At each end of a small linear track, a plate has to hold two guide rods parallel to the rail between them. Take the centre of the rail's 40 x 20 mm end face as datum. The rail offers M5 threads at y = ±10, z = 0 and two 2 mm pin holes, 5 mm deep, at y = ±17.75, z = 7.75. The rods are 7.99 mm in diameter, centred at y = ±33, z = 0; they are pushed in from outside after the plate is on, then must be locked, yet come out again for service. A foot of 3 mm sheet is bolted against the outer face by the same M5 screws and turns inward 16 mm below the datum. A rod end loads the plate with 25 N at most, and an end-stop blow squeezes it with 1.1 kN. We need 600 a year, for indoor use.

The loads are slight: 25 N acting 13 mm outside the rail, and 1.1 kN spread over the rail's end face. Position matters more, so the blank is laser-cut from 5 mm 6061-T6, and the pin holes, screw holes and both 8 mm rod bores are then made in one set-up.

The plate is 80 x 20 mm. That leaves 3 mm of metal outside each bore and 6 mm above and below it. The rod bores go right through, with a lead-in on both faces, so the rods can enter from outside. An M2.5 hole tapped up from the lower edge meets each bore for a locking set screw; in 5 mm plate it has 1.25 mm of metal on either side. The 2 mm pin seats are blind, 3.2 mm deep, and hold the pins by a press fit while the rail's holes let them slide. The M5 holes are 5.5 mm, so the pins alone locate the plate.

The model, in CadQuery:

```python
"""End plate. z = 0 is the face that bears on the rail; x and y here are the brief's y (across) and z (up)."""

import cadquery as cq

CLEAR = {2: 2.2, 2.5: 2.7, 3: 3.4, 4: 4.5, 5: 5.5}
LEAD_IN, REAM_STOCK = 0.3, 0.2
RAIL_W = 40
RAIL_H = 20
SLOT_Y = 10
SLOT_W = 11
END_W, END_H, END_T, END_R = 80, 20, 5, 2
GUIDE_D, GUIDE_Y = 8, 33
DOWEL_D = 2
DOWEL_SEAT = 3.2
DOWEL_DRILL = 3.7
DOWEL_INSET = (RAIL_H - SLOT_W) / 4
DOWELS = [(side * (RAIL_W / 2 - DOWEL_INSET), RAIL_H / 2 - DOWEL_INSET) for side in (-1, 1)]
GUIDES = [(-GUIDE_Y, 0), (GUIDE_Y, 0)]

plate = (
    cq.Workplane("XY")
    .rect(END_W, END_H)
    .extrude(-END_T)
    .edges("|Z")
    .fillet(END_R)
    .pushPoints([(-SLOT_Y, 0), (SLOT_Y, 0)])
    .hole(CLEAR[5])
    .pushPoints(DOWELS)
    .cboreHole(DOWEL_D - REAM_STOCK, DOWEL_D, DOWEL_SEAT, DOWEL_DRILL)
    .pushPoints(GUIDES)
    .hole(GUIDE_D)
    .edges("%CIRCLE")
    .edges(cq.selectors.RadiusNthSelector(-1))
    .chamfer(LEAD_IN)
)

cross_holes = (
    cq.Workplane("XZ", origin=(0, 0, -END_T / 2))
    .pushPoints(GUIDES)
    .circle(2.5 / 2)
    .extrude(END_H / 2)
)

result = plate.cut(cross_holes)
```
